Each side of a robot's forearm has an opening that must be closed against dust and spatter. One design should fit both sides, so 600 are needed a year. Measured from the wrist axis, the flat joint face runs from 43 mm ahead to 277 mm behind and is 94 mm high, with a round front end and cut rear corners. It has eight M3 threads: 38.7 mm ahead and 272 mm behind on the centre line, ±42.7 mm high at 17 and 132 mm behind, and ±41.5 mm high at 247 mm behind. A 1 mm gasket is to be squeezed to 0.8 mm.

On one side, pulleys up to 31 mm across, at the axis and 120 mm behind it, stand 12 mm above the face, and their belt reaches 10.8 mm. On the other, a cable loop reaches 11 mm. Users need two M3 bracket threads, ±15 mm high and 55 mm behind the axis. They are blind, 6 mm deep, in the ends of two standoffs 8 mm high, each screwed into the cover by an M3 stud 5 mm long. All must stay within 90 mm of the forearm's centre line, which is 52.5 mm below the face.

Only the drive and the cable loop need height, so I keep the rim low, 8.5 mm above the gasket, and raise a long hump to 16.5 mm over them. With a 3.5 mm wall the roof clears the pulleys by 1.8 mm. The shape is the same above and below the centre line, so turning it over fits it to the other side and one sand-casting pattern serves all 600.

The standoffs lie right over the belt's runs. Their bosses are therefore only 5 mm thick in all, which leaves 1.5 mm to the belt's edge. The threads in the cover go right through, so the standoffs are set in thread locker, which seals them, and must stay in: a long screw put straight into the cover would reach the belt.

The joint face is milled after casting. Lands of 5 mm round the screws bear on the forearm and hold the gasket at 0.8 mm. The screw heads sit in 6.4 mm notches, open at the edge, on 3.5 mm of metal above the gasket. The hump's top edge is rounded by 12 mm, so it slides past a fixture without catching; the standoffs, 8 mm proud of it, still can catch.

The part in CadQuery (millimetres):

```python
"""Forearm cover.

x looks forward, with the wrist axis at x = 420, and z up. y looks outward from the forearm's centre line; the forearm's joint face is at y = 52.5.
"""

import math
import cadquery as cq


def polar(radius, angle, about=(0, 0)):
    return about[0] + radius * math.cos(math.radians(angle)), about[1] + radius * math.sin(math.radians(angle))


FOREARM = 420
STOCK = 1.5  # left on cast faces that are machined
COVER_WALL = 3.5
GASKET_GAP = 0.8
LAND = 5  # round each screw a cover bears metal on metal, which sets the squeeze
CLEAR = 3.4
COUNTERBORE = 6.4
NECK_X = (84, 143)
FOREARM_R, FOREARM_FACET = 47, (30, 18)  # half height; the cut corners, long and deep
WRIST_SEAM = 52.5
FOREARM_TIP = (FOREARM - 4, 0)  # centre of the round end
FOREARM_SCREWS = [(x, side * z) for x, z in ((173, 41.5), (288, 42.7), (403, 42.7)) for side in (1, -1)] + [(NECK_X[1] + 5, 0), (FOREARM_TIP[0] + 42.7, 0)]
# where the notch of each screw runs out through the nearest edge
NOTCH_ENDS = [(x, side * z) for x, z in ((170.5, 45.6), (288, FOREARM_R), (403, FOREARM_R)) for side in (1, -1)] + [(NECK_X[1], 0), (FOREARM_TIP[0] + FOREARM_R, 0)]
FOREARM_COVER_SEAT, FOREARM_COVER_RIM, FOREARM_COVER_HUMP = 3.5, 8.5, 16.5
HUMP_X, HUMP_R = 245, 38
FOREARM_STUDS = [(365, 15), (365, -15)]
STUD_THREAD = 5  # the standoffs' studs and their bosses stand over the belt, and end clear of its edge


def plane_at(level):
    """The workplane at a height y; its coordinates are x and z, and it extrudes towards -y."""
    return cq.Workplane("XZ", origin=(0, level, 0))


def chain(level, circles, inset=0):
    """The outline that runs anticlockwise round circles (x, z, radius) on their tangents."""
    pairs = zip(circles, circles[1:] + circles[:1])
    normals = [math.degrees(math.atan2(q[1] - p[1], q[0] - p[0]) - math.acos((p[2] - q[2]) / math.dist(p[:2], q[:2]))) for p, q in pairs]
    outline = plane_at(level).moveTo(*polar(circles[0][2] - inset, normals[-1], circles[0][:2]))
    for k, (*at, radius) in enumerate(circles):
        enter, leave, after = normals[k - 1], normals[k], circles[(k + 1) % len(circles)]
        turn = (leave - enter) % 360
        outline = outline.threePointArc(
            polar(radius - inset, enter + turn / 2, at), polar(radius - inset, leave, at)
        ).lineTo(*polar(after[2] - inset, leave, after[:2]))
    return outline.close()


def stack(*outlines):
    """A ruled loft through the outlines."""
    return cq.Workplane(obj=cq.Solid.makeLoft([outline.val() for outline in outlines], True))


def posts(points, d, start, end, taper):
    """Round bosses from one level down to another, narrowing by taper."""
    height = start - end
    shrink = height * math.tan(math.radians(taper))
    post = cq.Solid.makeCone(d / 2, d / 2 - shrink, height)
    return plane_at(start).pushPoints(points).eachpoint(post, useLocalCoordinates=True)


def forearm_outline(level, inset, r=6):
    """The seam: round at the wrist, with cut corners at the neck."""
    long, deep = FOREARM_FACET
    half = [(NECK_X[1] + long + 1.5, FOREARM_R - r, r), (NECK_X[1] + r, FOREARM_R - deep - 3.5, r)]
    return chain(level, [(*FOREARM_TIP, FOREARM_R), *half, *[(x, -z, r) for x, z, r in reversed(half)]], inset)


face, rim, top = [WRIST_SEAM + GASKET_GAP + height for height in (0, FOREARM_COVER_RIM, FOREARM_COVER_HUMP)]
HUMP = [(HUMP_X, 0, HUMP_R), (*FOREARM_TIP, HUMP_R)]

skin = (
    stack(forearm_outline(WRIST_SEAM - STOCK, 0), forearm_outline(rim, 0.5))
    .edges(">Y").fillet(3.5)
    .union(stack(chain(rim - 1, HUMP, -1), chain(top, HUMP, 11)))
    .edges(">Y").fillet(12)
)

room = (
    stack(forearm_outline(WRIST_SEAM - STOCK - 1, COVER_WALL), forearm_outline(rim - COVER_WALL, COVER_WALL + 0.6))
    .cut(posts(FOREARM_SCREWS, 11, rim, face - 4, 2))
    .union(stack(chain(rim - COVER_WALL - 1, HUMP, 1), chain(top - COVER_WALL, HUMP, 13)))
    .cut(posts(FOREARM_STUDS, 9, top, top - STUD_THREAD, 5))
)

# seat of the gasket, with the lands left standing
seat = (
    plane_at(face).center(303, 0).rect(330, 110).extrude(5)
    .cut(plane_at(WRIST_SEAM).pushPoints(FOREARM_SCREWS).circle(LAND / 2).extrude(-GASKET_GAP))
)

piece = skin.cut(room).cut(seat)

# notches for the screw heads
for at, out in zip(FOREARM_SCREWS, NOTCH_ENDS):
    notch = chain(face + 11, [(*at, COUNTERBORE / 2), (*out, COUNTERBORE / 2)])
    piece = piece.cut(notch.extrude(11 - FOREARM_COVER_SEAT))

# cover screws
piece = piece.cut(
    plane_at(WRIST_SEAM).pushPoints(FOREARM_SCREWS).circle(CLEAR / 2).extrude(-(GASKET_GAP + FOREARM_COVER_SEAT + 1))
)

# bracket studs
piece = piece.cut(plane_at(top).pushPoints(FOREARM_STUDS).circle(3 / 2).extrude(STUD_THREAD + 0.5))

result = piece
```
